A small pump impeller, moulded in glass-filled polypropylene, must stay on its motor shaft while the water pulls it off with up to 30 N. This piece sits in the front of the impeller's hub and must hold both the hub and the shaft's tip. The shaft is 3.17 mm across with a 12 mm flat from its tip. The hub is 9 mm across and 11.8 mm long, and at least 6 mm of that length must stay free behind this piece for a D-shaped socket, which takes the torque. It runs wet in chlorinated water at 3,300 rpm. Yearly need: 50,000.

Plastic pressed straight on the shaft would creep and let go in time, so the grip is metal on metal. The bore is 3.15 mm, 0.02 mm tight on the shaft. Stainless 316 stands up to pool water.

The outside is 5.6 mm, which leaves 1.7 mm of plastic round it in the 9 mm hub. A length of 5 mm leaves 6.8 mm for the D-socket. The bush is moulded into the hub, and the plastic must not slide off it, so a waist 1.3 mm wide and 4.8 mm across runs round the middle. The melt fills it and locks the bush lengthwise, and a knurl on the outside stops it turning.

A round piece this small is turned, bored, knurled and parted off from bar in one chucking, which keeps bore and outside concentric. One end of the bore has a small chamfer. That end faces the hub's front; the shaft comes in at the other, led by the 0.3 mm chamfer on its own tip.

CAD program (CadQuery, mm):

```python
"""Impeller bush, waisted; the knurl on its outside isn't drawn. z = 0 is its rear end, where the shaft comes in, and the chamfer is at the front."""

import cadquery as cq

BUSH_D, BUSH_L, BUSH_BORE, BUSH_WAIST_D, BUSH_WAIST_L, BUSH_CHAMFER = 5.6, 5, 3.15, 4.8, 1.3, 0.2  # 0.02 tight on the shaft

r, bore, c, waist = BUSH_D / 2, BUSH_BORE / 2, BUSH_CHAMFER, (BUSH_L - BUSH_WAIST_L) / 2

result = (
    cq.Workplane("XZ")
    .polyline([(bore, 0), (r, 0), (r, waist), (BUSH_WAIST_D / 2, waist), (BUSH_WAIST_D / 2, BUSH_L - waist), (r, BUSH_L - waist), (r, BUSH_L),
               (bore + c, BUSH_L), (bore, BUSH_L - 2 * c)])
    .close()
    .revolve(360, (0, 0), (0, 1))
)
```
